A welding robot stands on a steel column, 250 mm square with 8 mm walls, welded to the middle of a 20 mm foot plate 500 mm square. Four M20 floor anchors hold the plate down, one near each corner, 420 mm apart. Please design the gusset that braces the column against the plate. One stands upright in the middle of each side of the column.

Take the corner between column face and plate as datum. The plate runs out 125 mm from there, and the column rises 560 mm. The column's own fillet weld runs along this corner and must not be interrupted. The arm brings an overturning moment of up to 3 kN m, in any direction; let one opposite pair carry it all. The riser is painted after welding, and fitters work around it with bare hands. We need 1,200 a year.

The gusset has to keep the foot plate from bending between the column and its anchors. It is a flat piece of 8 mm S235, as thick as the column's wall, laser-cut and tumbled so that its edges don't cut hands and hold paint.

It runs 110 mm out, which leaves 15 mm of plate for the weld round its toe, and 200 mm up. If the pair pushes and pulls about 180 mm from the column's middle, each carries 3,000 / 0.36 = 8.3 kN. Over the 186 mm of upright edge that is 8,300 / (8 × 186) = 6 MPa of shear. The force acts 55 mm out from the column's face, which adds 8,300 × 55 / (8 × 186² / 6) = 10 MPa of bending. Both are small for S235, so stiffness sets the size and not strength.

The inner corner is cut off by 14 × 14 mm, and the column's weld passes behind it unbroken. The two outer ends are blunt, 16 mm wide, because a sharp point would burn away under the arc.

CAD program (FreeCAD, mm):

```python
"""Riser gusset, drawn lying flat: from the corner of column and plate, x runs out along the plate and y up the column."""

import FreeCAD as App
import Part
from FreeCAD import Vector

GUSSET_W = 110
GUSSET_H = 200
GUSSET_T = 8


def prism(points, length):
    outline = Part.makePolygon([Vector(x, y, 0) for x, y in points + points[:1]])
    return Part.Face(outline).extrude(Vector(0, 0, length))


def make_riser_gusset():
    return prism([(14, 0), (GUSSET_W, 0), (GUSSET_W, 16), (16, GUSSET_H), (0, GUSSET_H), (0, 14)], GUSSET_T)


result = make_riser_gusset()
Part.show(result)
```
